On a yellow pocket instrument a black band 10 mm wide climbs the front and must flow over the edge to blacken the top of the battery cap. From the cap's centre and the upper end of the housing below it, which the cap's outer wall clears by 0.2 mm, the top is a 38.8 × 24.6 mm oval at 14.7 mm height with a 1 mm rounded rim; the band's flat seat lies 12.1 mm in front, between raised edges 10 mm apart, and turns onto the top with a 1 mm radius. Two screws sit in 5.4 mm holes, 14.2 mm to either side, and must stay within reach, while a moulding scar up to 4 mm wide in the middle should disappear. The covering is wiped and rained on; 30,000 a year.

Front band and top can be one flat blank with a single bend, so no joint shows at the edge. I die-cut it from 0.254 mm black polycarbonate film with an adhesive back, and bend the band down warm over a form, because film bent cold would try to lift at the 1 mm radius.

The band is 9.7 mm wide, 0.15 mm clear of each raised edge. On top the film measures 36.2 × 22 mm, which ends 0.3 mm before the rim starts to round off, so its edge lies on flat plastic. It covers the scar in the middle.

Round holes for the screws would leave strips only 1 mm wide outside them, which would peel. I open them to the sides as U-shaped slots, 5.8 mm wide, 0.2 mm clear of the screw holes on each side.

The part in OpenSCAD (millimetres):

```openscad
// Top inlay.

$fn = 96;

TOP_H = 14.7;
DEPTH = 24.6;
TOP_W = 38.8;
TOP_R = 1;
// arcs of the cross-section
CROWN_R = 110;
SIDE_R = 30;
CORNER_R = 7;
BAND_W = 10;
FILM = 0.254;  // stock gauge, 10 mil
RECESS = 0.2;
CUT_PLAY = 0.15;
TOP_MARGIN = 1.3;
RIM_GAP = 0.2;  // the cap's outer wall, and the band with it, start this far above the housing below
CAP_SCREW_X = 14.2;
COLUMN_D = 5.8;
SEAT = DEPTH / 2 - RECESS;

// The housing's cross-section: crowned front and back, bowed sides, round corners.
module section(width, depth = DEPTH, inset = 0) {
    corner = CORNER_R - inset;
    offset(r = corner) offset(delta = -corner)
        intersection() {
            translate([width / 2 - SIDE_R, 0]) circle(SIDE_R - inset, $fn = 720);
            translate([SIDE_R - width / 2, 0]) circle(SIDE_R - inset, $fn = 720);
            translate([0, depth / 2 - CROWN_R]) circle(CROWN_R - inset, $fn = 720);
            translate([0, CROWN_R - depth / 2]) circle(CROWN_R - inset, $fn = 720);
        }
}

// Two U shapes that reach in from the sides and round the cap screws.
module screw_bays() {
    for (side = [-1, 1])
        hull()
            for (x = [CAP_SCREW_X, CAP_SCREW_X + 2 * COLUMN_D])
                translate([side * x, 0]) circle(d = COLUMN_D);
}

module top_outline() {
    difference() {
        section(TOP_W, DEPTH, TOP_MARGIN);
        screw_bays();
    }
}

module rounded_rectangle(width, height, radius) {
    offset(r = radius)
        square([width - 2 * radius, height - 2 * radius], center = true);
}

module band_profile() {
    intersection() {
        difference() {
            rounded_rectangle(2 * (SEAT + thickness), 2 * (TOP_H + thickness), TOP_R + thickness);
            rounded_rectangle(2 * SEAT, 2 * TOP_H, TOP_R);
        }
        translate([-DEPTH, RIM_GAP]) square(DEPTH);
    }
}

thickness = FILM;
play = CUT_PLAY;

union() {
    rotate([90, 0, 90])
        linear_extrude(height = BAND_W - 2 * play, center = true)
            band_profile();
    translate([0, 0, TOP_H])
        linear_extrude(height = thickness)
            top_outline();
}
```
